- Keeps two angular contact bearings apart on a ball screw's journal, and so sets the height of the preload spring between their outer rings.
- Journal: 15 mm in diameter.
- Distance between the facing sides of the inner rings: 22.0 mm. An error of 0.25 mm changes the preload by about a tenth.
- The spacer turns with the screw, at up to 2,400 rpm, inside fixed bores of 20 mm and a disc spring of 20.4 mm bore.
- A lock nut clamps the stack; take 10 kN on the end faces.
- Enclosed, lightly greased. 300 needed each year.

The length matters most, since it fixes the spring's height, and the faces must be square or they would tilt the bearings. So the ring is turned from 42CrMo4 and its ends are ground to 22 mm, with the face held within 0.02 mm. That is far inside the 0.25 mm which would shift the preload by a tenth.

The bore is 15.05 mm, an easy slide over the journal. The outside is 19 mm, which leaves 0.5 mm all round in the fixed 20 mm bores, so the turning ring can't rub.

Chamfers of 0.3 mm keep burrs off the bearing faces. They leave an end face from 15.65 to 18.4 mm, about 73.5 mm². A 10 kN clamp gives 136 MPa there, or about 260 where the bearing's own 1 mm corners narrow the contact, which this alloy steel carries without yielding.

CAD program (build123d, mm):

```python
"""Long spacer."""

from build123d import *

FLANGE_T = 17
HOUSING_X, HOUSING_L = FLANGE_T, 399
JOURNAL_D = 15
CELL_X = HOUSING_X + HOUSING_L
HUB_L = 10
SEAT_BASE = 6
SPRING_H = 1.4  # as fitted: 1000 N, and within a tenth of that from 1.1 to 1.6
SHIM_T = 2
SPRING_SEAT_BASE = 2.6
SPACER_D, SPACER_PLAY = 19, 0.05
FRONT_BEARING_X = CELL_X - SEAT_BASE  # each at its outer ring's back
SPRING_X = CELL_X + HUB_L + SPRING_SEAT_BASE
REAR_BEARING_X = SPRING_X + SPRING_H + SHIM_T
LONG_SPACER_L = REAR_BEARING_X - FRONT_BEARING_X
outside = SPACER_D
inside = JOURNAL_D + SPACER_PLAY
length = LONG_SPACER_L
lead = 0.3

with BuildPart() as plain:
    with BuildSketch():
        Circle(outside / 2)
        Circle(inside / 2, mode=Mode.SUBTRACT)
    extrude(amount=length)
    if lead:
        chamfer(plain.edges().filter_by(GeomType.CIRCLE), lead)

result = plain.part
```
